Seals the moulded cap over a robot's elbow joint.

- The housing's rim is a tube end of Ø97 outside and Ø90.6 inside, cut at 20° to square.
- The cap's rim lies parallel to it. Pillars inside the joint stop the cap, so the gap is always 1.35 mm, measured square to the rim, however hard the screws are turned.
- Ribs on the cap reach down inside the rim, out to a radius of 44.8 mm from the joint's axis.
- The cap comes off for service. The seal must then stay on the housing and work again afterwards.
- Splashing and hosing to IP65, 0 to 50 °C.
- No pressure inside, no movement.
- 1,500 a year.

The cap is plastic and held at only a few points, so a hard seal would bow it between the screws. Soft closed-cell EPDM foam needs little force and soaks up no water.

I take 2 mm sheet. In the 1.35 mm gap it is squeezed by 0.65 mm, about a third, which leaves something in hand for an uneven rim. The pillars set that squeeze, so nobody can crush the foam with a screwdriver.

A tube cut at 20° shows an ellipse. The outline is 103.2 × 97 mm outside and 96.4 × 90.6 mm inside, which covers the whole rim and clears the cap's ribs by 0.5 mm. Lying flat, it is a simple shape for a steel-rule die, which is cheap enough for 1,500 a year. An adhesive back holds it to the housing when the cap is lifted.

CAD program (FreeCAD, mm):

```python
"""Medium cap gasket."""

import math
import FreeCAD as App
import Part
from FreeCAD import Vector

SLANT = 20  # of the rim under each cap
GASKET = 2
GASKET_WIDTH = 3.2
BORE_RELIEF = 0.3

gear_r = 45
bore_r = gear_r + BORE_RELIEF


def elliptic_disc(r, thickness):
    ellipse = Part.Ellipse(Vector(0, 0, 0), r / math.cos(math.radians(SLANT)), r)
    return Part.Face(Part.Wire(ellipse.toShape())).extrude(Vector(0, 0, thickness))


outer = elliptic_disc(bore_r + GASKET_WIDTH, GASKET)
inner = elliptic_disc(bore_r, GASKET)

result = outer.cut(inner)
Part.show(result)
```
